- Purpose: to cut the glare of infrared soldering lamps at a cabin door's window, while an operator can still see the work.
- The window is 335 mm wide and 1,066 mm high, in a flat steel door. The screen lies against the door's inner face; all positions are from the window's centre.
- A red acrylic pane, 405 x 1,136 x 4 mm and 2.2 kg, is stuck to the screen's back and hangs on it.
- Room: the handle's body begins 273 mm to one side; the door's flanges are 703 mm above and below.
- Five 1 kW lamps flash for 0.4 s at each step of the line, their middle some 370 mm inside the door.
- The door is swung by hand. Air in the cabin is warm and dry.
- Needed: 480 a year.

Glare and view pull against each other: the sheet must cover most of the window, yet leave openings all over it.

A flat sheet does this, laser-cut from 1.52 mm DC01 and powder coated black. It needs no bends, as door and pane stiffen it.

- **Outline:** 405 x 1,136 mm, which laps the door by 35 mm all round. Screen and pane weigh 6.9 kg, so the glued joint carries 68 N / 103,000 mm² = 0.0007 N/mm².
- **Slots:** sixty, each 12 mm wide, in 24 rows at 44 mm pitch. They open 63,800 of the window's 357,000 mm², or 18%.
- **Stagger:** rows of three 80 mm slots alternate with rows of two 108 mm slots. The bridges of one row lie over slots of the next, so no upright bar hides a strip of the work.
- **Margin:** the slots end at least 19 mm inside the window's sides, so none is hidden by the door.

The part in FreeCAD (millimetres):

```python
"""Slotted screen. The glare screen behind a window of the soldering zone."""

import FreeCAD as App
import Part
from FreeCAD import Vector

T16 = 1.52
WINDOW = (335, 1066)
WINDOW_LAP = 35
SCREEN_T = T16
SLOT_ROWS, SLOT_ROW_PITCH, SLOT_W = 24, 44, 12
SLOT_PATTERNS = ((3, 108, 80), (2, 150, 108))  # count, pitch and length, in turn


def row(count, pitch):
    return [(k - (count - 1) / 2) * pitch for k in range(count)]


def slot(x, y, length):
    r = SLOT_W / 2
    c = length / 2 - r
    wire = Part.Wire([
        Part.LineSegment(Vector(-c, -r, 0), Vector(c, -r, 0)).toShape(),
        Part.Arc(Vector(c, -r, 0), Vector(c + r, 0, 0), Vector(c, r, 0)).toShape(),
        Part.LineSegment(Vector(c, r, 0), Vector(-c, r, 0)).toShape(),
        Part.Arc(Vector(-c, r, 0), Vector(-c - r, 0, 0), Vector(-c, -r, 0)).toShape(),
    ])
    return Part.Face(wire).extrude(Vector(0, 0, SCREEN_T)).translated(Vector(x, y, 0))


slots = [(x, y, SLOT_PATTERNS[k % 2][2]) for k, y in enumerate(row(SLOT_ROWS, SLOT_ROW_PITCH)) for x in row(*SLOT_PATTERNS[k % 2][:2])]

width, height = WINDOW[0] + 2 * WINDOW_LAP, WINDOW[1] + 2 * WINDOW_LAP
screen = Part.makeBox(width, height, SCREEN_T, Vector(-width / 2, -height / 2, 0))
screen = screen.makeFillet(4, [e for e in screen.Edges if e.BoundBox.ZLength > SCREEN_T / 2])
screen = screen.cut([slot(x, y, length) for x, y, length in slots])

result = screen
Part.show(result)
```
